When the robot is lifted, each wheel arm drops until a rubber buffer stops it. Please design the piece that carries this buffer; 400 a year.

Take the buffer's axis as datum. The buffer has an M6 stud 6 mm long, and its seat must be level with the underside of the chassis floor. The axis lies in an open wheel well. The floor's edge is 25 mm ahead of it, and two M4 threads in the floor are 37 mm ahead, 10 mm to either side.

The arm presses down on the buffer with about 90 N at rest. The turning wheel is 22 mm to the outside, and the axle's clamp 35 mm behind. The ground is 50 mm below the floor's underside; leave at least 40 mm free, with nothing hanging lower to catch on sills. The piece comes off from below whenever a drive is changed, and floors get mopped.

The buffer hangs in the open, so the plate is a short cantilever: screwed under the floor and reaching back into the well. Flat S235 is enough, laser-cut, then tapped and countersunk.

It is 6 mm thick, which gives the whole stud a thread and leaves 44 mm above the ground. The M4 heads are countersunk, so nothing hangs below it.

At the screws the load makes 90 x 37 = 3.3 N m. Counting only the steel beside the countersinks, about 20 mm of width, that is some 28 MPa. The plate runs 20 mm past the screws, so its front end braces against the floor and each screw pulls only about 130 N.

At 37.8 mm wide it stays 3 mm clear of the wheel, and it ends 14 mm behind the buffer's axis, well short of the axle clamp. Edges are tumbled for the technician's hands, and zinc plating stands up to mopping.

With the robot lifted, these two screws alone hold the arm up against its spring. Before they are undone, a jack under the wheel must lift the arm off the buffer; otherwise arm and motor drop on the technician's hands. Only when the plate is off does the jack let the arm down, slowly. The plate goes back on with the wheel jacked up in the same way.

CAD program (CadQuery, mm):

```python
"""Droop plate. Screwed under the floor plate, it carries the droop buffer. With it off, the arm swings down until its spring is free.
The buffer's axis is at x = 0, y = 60; +y points ahead, and z = 0 is the plate's underside."""

import cadquery as cq

SIDES = (1, -1)  # right, left
CLEAR = {3: 3.4, 4: 4.5, 5: 5.5, 6: 6.6, 8: 9}
COUNTERSINK = {3: 6.8, 4: 9}
FLOOR_T = 6
ARM_W = 37.8
BUFFER_Y = 60
DROOP_SCREW_Y = 97


def panel(x0, y0, x1, y1, thickness, radius):
    """A plate with rounded corners, its underside at z = 0."""
    return (
        cq.Workplane("XY")
        .center((x0 + x1) / 2, (y0 + y1) / 2)
        .rect(x1 - x0, y1 - y0)
        .extrude(thickness)
        .edges("|Z")
        .fillet(radius)
    )


DROOP_HOLES = [(s * 10, DROOP_SCREW_Y) for s in SIDES]

plate = (
    panel(-ARM_W / 2, BUFFER_Y - 14, ARM_W / 2, DROOP_SCREW_Y + 20, FLOOR_T, 5)
    .faces(">Z")
    .workplane(origin=(0, BUFFER_Y, 0))
    .hole(6)
    # seen from below, y runs the other way
    .faces("<Z")
    .workplane(origin=(0, 0, 0))
    .pushPoints([(x, -y) for x, y in DROOP_HOLES])
    .cskHole(CLEAR[4], COUNTERSINK[4], 90)
)

result = plate
```
